- Cross bar by which a bare hand tightens the M10 screw of a portable clamp. It slides through the screw's head to either side.
- Screw head: 13 mm diameter, with a 6.2 mm cross hole through its axis.
- A ball grip is pressed on each end, one 15 mm and one 11 mm in diameter. Each has a reamed 5 mm hole, 5.5 mm deep, in a flat. The flats lie 6.8 mm and 4.6 mm from the balls' centres.
- The second grip goes on after the bar has passed through the head.
- Load: 10 N·m on the screw from one hand, which should need no more than 160 N at the far grip.
- Wet surroundings, splashes of detergent.
- 1,000 a year.

With the 15 mm ball against the head, its centre is 13.3 mm from the screw's axis. I set the balls 78 mm apart, so the far one is 64.7 mm out and 10 N·m takes 155 N.

The bar is 6 mm, for 0.2 mm of play in the hole. Where it leaves the head it carries 155 × 58.2 = 9.0 N·m. Its section modulus is 21.2 mm³, so the stress is about 425 N/mm². Mild steel would bend, so I use 42CrMo4 bright bar, as sold at 30 HRC.

Between the flats the bar is 66.6 mm long. A pin is turned on each end, 5.03 mm in diameter and 5 mm long, and knurled for the press fit. It stops 0.5 mm short of the hole's reamed end, so the grip seats on the shoulder. Zinc plating protects the bar.

The model, in OpenSCAD:

```openscad
// Handle. Sliding bar with a pin for a ball at each end; z = 0 is the middle of the upper ball.

$fn = 96;

PRESS = 0.03;                           // interference of the small pressed-on pieces
HANDLE_D = 6;
HANDLE_L = 78;
HANDLE_BALL_FACE = 6.8;
HANDLE_END_FACE = 4.6;
HANDLE_PIN_D = 5;
HANDLE_PIN_L = 5;

pin = (HANDLE_PIN_D + PRESS) / 2;
top = -HANDLE_BALL_FACE;
foot = HANDLE_END_FACE - HANDLE_L;
tip = top + HANDLE_PIN_L;
end = foot - HANDLE_PIN_L;

module handle() {
    rotate_extrude()
        polygon([
            [0, end],
            [pin - 0.3, end],
            [pin, end + 0.7],
            [pin, foot],
            [HANDLE_D / 2, foot],
            [HANDLE_D / 2, top],
            [pin, top],
            [pin, tip - 0.7],
            [pin - 0.3, tip],
            [0, tip]
        ]);
}

handle();
```
